The output of a digital micro servo must turn a removable arm with 0.255 N m at stall, report its angle to a potentiometer and stop at ±90 degrees; 100,000 are needed a year, for damp air. From its underside at z = 0, a ten-tooth pinion (module 0.3, 25 degrees, shift +0.25) drives it 3.1:1 from 6.15 mm away at z = -0.2 to 3.6, a 5 x 8 x 2 mm ball bearing sits at z = 3.7 to 5.7, and the arm needs a 21-tooth, 4.9 mm spline at z = 6.0 to 9.1 with a 2 mm thread-forming screw reaching down to 4.8. The potentiometer's 1.4 mm shaft enters to z = 3.4, its top 1.6 mm flatted 0.4 from the axis on the side that faces the pinion at neutral, and steadies the foot; two fixed posts, from radius 4.0 outwards and z = 3.6 to 4.6, have their stop faces 108 degrees either side of neutral, opposite the pinion.

One moulding in glass-filled nylon joins wheel, lug, bearing seat and spline, so no joint between them can slip. The 31 teeth have a 3.5 mm face: 255 / 4.65 = 55 N gives about 95 MPa at the root with a form factor of 0.55, close to the damp nylon's 110.

The stop lug spans 36 degrees, which gives ±90 between the posts. It fills the tooth gaps over the wheel's full height, where the pinion never comes, and so has a broad root.

A 5.8 shoulder supports the bearing's inner ring, and the 5.03 seat presses into it. Below, the socket is round for 1.9 mm to take side load. Behind that, a flat with two crush ribs turns the potentiometer without play. A ring groove 2.1 deep leaves about 1.2 mm of wall at hub and rim, and avoids a thick core that would sink.

The part in CadQuery (millimetres):

```python
"""Output gear."""

import math
import cadquery as cq

DRAFT = 1
LEAD_IN, EDGE_BREAK = 0.3, 0.1
EDGE_R = 0.2
BLEND_R = 0.5
HEAVY_FORM = (25, 0.15, 0.15, 0.1)
TIP_LAND = 0.25  # of the module: teeth that would be more pointed are topped
MESH_5 = (0.3, 10, 31, 0.25, -0.25, HEAVY_FORM)


def tip_radius(module, teeth, shift):
    return module * (teeth / 2 + 1 + shift)


TOP_FLOAT = 0.1
WHEEL_GAP = 0.2
SLIP = 0.01
THRUST_H = 0.2
FACE_2 = 0.9
FACE_3 = 0.9
FACE_4 = 1.6
FACE_5 = 3.5
SECOND_Z = THRUST_H
THIRD_Z = SECOND_Z + FACE_2 + WHEEL_GAP
FOURTH_Z = THIRD_Z + FACE_3 + WHEEL_GAP
OUTPUT_Z = FOURTH_Z + FACE_4 + WHEEL_GAP
GATES, WELL_D, WELL_DEPTH = 3, 1, 0.3  # each pin gate breaks off in a well, below the gear's face
OUTPUT_GATE_R = 3.35
PRESS = 0.03
BEARING_BORE = 5
INNER_RING_D = 5.8
BEARING_Z = 7.9
SPLINE_D, SPLINE_ROOT_D, SPLINE_TEETH, SPLINE_L = 4.9, 4.4, 21, 3.1
SPLINE_TOP, SPLINE_LEAD_IN = 13.3, 0.45
HORN_PILOT_D, HORN_PILOT_DEPTH = 1.7, 4.9
GROOVE_D, GROOVE_HUB_D, GROOVE_DEPTH = 6, 3.8, 2.1  # cored ring under the output gear
SOCKET_ROUND_L, KEY_RIB_D, KEY_RIB_PITCH, KEY_RIB_L, KEY_CRUSH = 1.9, 0.3, 0.7, 1, 0.04  # the potentiometer shaft's socket
LUG_HALF_ANGLE = 18
LUG_INNER_R = 4.1
LUG_OUTER_R = 4.95
TURRET_H = 9.4
TURRET_ROOF_T = 0.6
TURRET_CEILING = TURRET_H - TURRET_ROOF_T
LUG_TOP = TURRET_CEILING - TOP_FLOAT
FUNNEL_L = 0.4
POT_SHAFT_D = 1.4
POT_SHAFT_FLAT = 0.4
POT_SHAFT_TOP = 7.6
HORN_HOLE_D = 2.2
LEAN = math.tan(math.radians(DRAFT))


def polar(radius, degrees):
    return radius * math.cos(math.radians(degrees)), radius * math.sin(math.radians(degrees))


def teeth(module, count, shift, pressure_angle, clearance):
    """An involute spur gear's outline with round roots, one tooth on +x."""
    alpha = math.radians(pressure_angle)
    pitch_r = module * count / 2
    base_r, tip_r = pitch_r * math.cos(alpha), tip_radius(module, count, shift)
    root_r = tip_r - (2 + clearance) * module
    foot_r = max(base_r, root_r + 0.3 * module)
    thickness = module * (math.pi / 2 + 2 * shift * math.tan(alpha))

    def half_angle(radius):
        roll = math.acos(min(base_r / radius, 1))
        return math.degrees(thickness / (2 * pitch_r) + math.tan(alpha) - alpha - math.tan(roll) + roll)

    while 2 * tip_r * math.radians(half_angle(tip_r)) < TIP_LAND * module:
        tip_r -= 0.01 * module
    flank = [(r, half_angle(r)) for r in (foot_r, (foot_r + tip_r) / 2, tip_r)]
    step = 360 / count
    outline = cq.Workplane("XY").moveTo(*polar(foot_r, -flank[0][1]))
    for k in range(count):
        rising = [polar(r, k * step - a) for r, a in flank]
        falling = [polar(r, k * step + a) for r, a in reversed(flank)]
        outline = (
            outline.threePointArc(rising[1], rising[2])
            .threePointArc(polar(tip_r, k * step), falling[0])
            .threePointArc(falling[1], falling[2])
            .threePointArc(polar(root_r, (k + 0.5) * step), polar(foot_r, (k + 1) * step - flank[0][1]))
        )
    return outline.close()


def wheel_of(mesh):
    module, _, count, _, shift, (pressure_angle, clearance, _, _) = mesh
    return teeth(module, count, shift, pressure_angle, clearance)


def serration(z):
    """The spline's outline at z, one tooth on +x."""
    step = 360 / SPLINE_TEETH
    tip_r, root_r = SPLINE_D / 2, SPLINE_ROOT_D / 2
    tooth = [(root_r, -0.4), (tip_r, -0.12), (tip_r, 0.12), (root_r, 0.4)]
    points = [polar(r, (k + part) * step) for k in range(SPLINE_TEETH) for r, part in tooth]
    return cq.Workplane("XY", origin=(0, 0, z)).polyline(points).close()


def sector(inner_r, outer_r, start, end):
    middle = (start + end) / 2
    return (
        cq.Workplane("XY")
        .moveTo(*polar(inner_r, start))
        .lineTo(*polar(outer_r, start))
        .threePointArc(polar(outer_r, middle), polar(outer_r, end))
        .lineTo(*polar(inner_r, end))
        .threePointArc(polar(inner_r, middle), polar(inner_r, start))
        .close()
    )


def gate_wells(ring_r, z, diameter=WELL_D):
    """Wells for the pin gates, in the face at z."""
    return (
        cq.Workplane("XY", origin=(0, 0, z - WELL_DEPTH))
        .polarArray(ring_r, 0, 360, GATES)
        .circle(diameter / 2)
        .extrude(2 * WELL_DEPTH)
    )


def turned(points):
    """A profile of (radius, z) points, revolved about the gear's axis."""
    return cq.Workplane("XZ").polyline(points).close().revolve(360, (0, 0, 0), (0, 1, 0))


shoulder, top = BEARING_Z - OUTPUT_Z, SPLINE_TOP - OUTPUT_Z
lug = sector(LUG_INNER_R, LUG_OUTER_R, 90 - LUG_HALF_ANGLE, 90 + LUG_HALF_ANGLE)
gear = wheel_of(MESH_5).extrude(FACE_5).rotate((0, 0, 0), (0, 0, 1), 90)
gear = gear.union(lug.extrude(LUG_TOP - OUTPUT_Z))

# Shoulder, bearing seat and spline
seat_r, spline_z = (BEARING_BORE + PRESS) / 2, top - SPLINE_L
gear = gear.union(
    turned(
        [
            (0, 0),
            (INNER_RING_D / 2, 0),
            (INNER_RING_D / 2, shoulder),
            (seat_r, shoulder),
            (seat_r, spline_z - LEAD_IN),
            ((SPLINE_D + PRESS) / 2, spline_z),
            (0, spline_z),
        ]
    )
)
gear = gear.union(serration(spline_z).extrude(SPLINE_L).rotate((0, 0, 0), (0, 0, 1), 90))
edge = SPLINE_ROOT_D / 2 - EDGE_BREAK
gear = gear.cut(turned([(edge, top), (edge + SPLINE_LEAD_IN, top - SPLINE_LEAD_IN), (edge + SPLINE_LEAD_IN, top)]))
gear = (
    gear.faces(">Z")
    .workplane(origin=(0, 0, top))
    .cskHole(HORN_PILOT_D, HORN_HOLE_D, 90, depth=HORN_PILOT_DEPTH)
)

# Cored ring and gate wells
groove = (
    turned(
        [
            (GROOVE_HUB_D / 2, 0),
            (GROOVE_D / 2, 0),
            (GROOVE_D / 2 - LEAN * GROOVE_DEPTH, GROOVE_DEPTH),
            (GROOVE_HUB_D / 2 + LEAN * GROOVE_DEPTH, GROOVE_DEPTH),
        ]
    )
    .faces(">Z")
    .edges()
    .fillet(BLEND_R)
)
gear = gear.cut(groove).cut(gate_wells(OUTPUT_GATE_R, 0))

# The potentiometer's shaft slips in and stands on the socket's end. The round mouth takes the side load,
# and two crush ribs on the flat behind it take up the key's play
socket_r, depth = (POT_SHAFT_D + SLIP) / 2, POT_SHAFT_TOP - OUTPUT_Z
socket = turned([(0, 0), (socket_r + EDGE_BREAK, 0), (socket_r, EDGE_R), (socket_r, depth), (0, depth)])
funnel_r, funnel_z = POT_SHAFT_FLAT - EDGE_BREAK, SOCKET_ROUND_L - FUNNEL_L
funnel = turned(
    [
        (0, funnel_z),
        (2 * socket_r - funnel_r, funnel_z),
        (funnel_r, SOCKET_ROUND_L + FUNNEL_L),
        (0, SOCKET_ROUND_L + FUNNEL_L),
    ]
)
key = (
    cq.Workplane("XY", origin=(0, -POT_SHAFT_FLAT - SLIP - 2 * socket_r, funnel_z))
    .box(4 * socket_r, 2 * socket_r, depth, centered=(True, False, False))
    .cut(funnel)
)
ribs = (
    cq.Workplane("XY", origin=(0, KEY_CRUSH - POT_SHAFT_FLAT - KEY_RIB_D / 2, depth))
    .pushPoints([(-KEY_RIB_PITCH / 2, 0), (KEY_RIB_PITCH / 2, 0)])
    .circle(KEY_RIB_D / 2)
    .extrude(-KEY_RIB_L)
)
result = gear.cut(socket.cut(key).cut(ribs))
```
